All four guide blocks of a linear stage are greased from one place on the carriage's side. Please design the block that joins the grease nipples to the tubes; 500 a year.

Datum: the carriage's side face, its mid-length, and heights from the machine face, mm. The side has two M4 threads at x=25 and 67, z=68. Four M6 nipples point up, 10.5 tall above their seats, with 5.5 of thread. Four M6 elbows with 4 of thread point down from z=60.5. Both sit at x=77, 87, 97 and 107. The grease coupler is 13 across and must pass the carriage's side. A tooling plate may lie over it all at z=84 and mustn't touch the nipples. Each block needs its own passage, at hand-gun pressure.

Four separate passages in a row suit a plain bar: 6061-T6, 95 x 14 x 13, milled, tumbled and anodised.

Each passage is one straight M6 hole, tapped right through, with the nipple above and the elbow below. Their threads take 5.5 + 4 = 9.5 of its 11 mm, so they don't meet. There are no cross drillings to plug.

The holes stand 8 mm out from the carriage, which leaves the coupler 1.5 mm of room. Under the nipples the top is stepped down by 2, to z 71.5. Their tips then end at 82, 2 mm below the tooling plate. That keeps them from touching, but a plate that covers the nipples also shuts out the coupler, which comes from above. Such a plate needs a slot through it, 46 x 16 with round ends, its middle at x=92 and 8 mm out from the carriage's side. Without the slot it must come off for each greasing. The slot is asked of the plate's designer. Over the four nipples the coupler takes up 30 + 13 = 43 by 13, so the slot leaves it 1.5 mm of room all round.

The two M4 screws pass sideways through the full-height end, away from the grease. Their heads are sunk 4.5, so nothing stands out beyond the block's 14 mm.

The model, in FreeCAD:

```python
"""Manifold. Four tapped passages, each with a nipple above and an elbow below. It lies on the carriage's side at y = 0."""

import FreeCAD as App
import Part
from FreeCAD import Vector

CLEAR = {3: 3.4, 4: 4.5, 5: 5.5, 6: 6.6, 8: 9.0}  # ISO 273 medium clearance holes
COUNTERBORE = {3: 6.5, 4: 8.0, 5: 9.5, 6: 11.0, 8: 15.0}  # for ISO 4762 heads
LEAD = 0.3  # lead-in chamfer of holes
WIDTH = 220
NIPPLE_X, NIPPLE_PITCH, NIPPLE_Y = 92, 10, 118  # room for a slim coupler of 13
MANIFOLD_X, MANIFOLD_W, MANIFOLD_Z, MANIFOLD_H = (19, 114), 14, 60.5, 13
STEP_X, STEP_Z = 71, 71.5  # the nipples stand on this step of the manifold, so that their tips stay 2 below the tooling plate
MANIFOLD_SCREW_XS, MANIFOLD_SCREW_Z, MANIFOLD_SINK = (25, 67), 68, 4.5
NIPPLE_XS = [NIPPLE_X + (k - 1.5) * NIPPLE_PITCH for k in range(4)]
MANIFOLD_SPOTS = [(x, MANIFOLD_SCREW_Z) for x in MANIFOLD_SCREW_XS]


def bored(shape, places, direction, *steps, lead=LEAD):
    """A stepped hole at each place: (diameter, depth) from the widest on, with a lead-in."""
    for place in places:
        for d, depth in steps:
            shape = shape.cut(Part.makeCylinder(d / 2, depth, place, direction))
        if lead:
            shape = shape.cut(Part.makeCone(steps[0][0] / 2 + lead, steps[0][0] / 2, lead, place, direction))
    return shape


def slab(xs, ys, zs):
    """A box between two values on each axis."""
    return Part.makeBox(xs[1] - xs[0], ys[1] - ys[0], zs[1] - zs[0], Vector(xs[0], ys[0], zs[0]))


manifold = slab(MANIFOLD_X, (0, MANIFOLD_W), (MANIFOLD_Z, MANIFOLD_Z + MANIFOLD_H))
manifold = manifold.cut(slab((STEP_X, MANIFOLD_X[1]), (0, MANIFOLD_W), (STEP_Z, MANIFOLD_Z + MANIFOLD_H)))
manifold = bored(manifold, [Vector(x, NIPPLE_Y - WIDTH / 2, STEP_Z) for x in NIPPLE_XS], Vector(0, 0, -1), (6, STEP_Z - MANIFOLD_Z))
manifold = bored(manifold, [Vector(x, MANIFOLD_W, z) for x, z in MANIFOLD_SPOTS], Vector(0, -1, 0), (COUNTERBORE[4], MANIFOLD_SINK), (CLEAR[4], MANIFOLD_W))

result = manifold.removeSplitter()
Part.show(result)
```
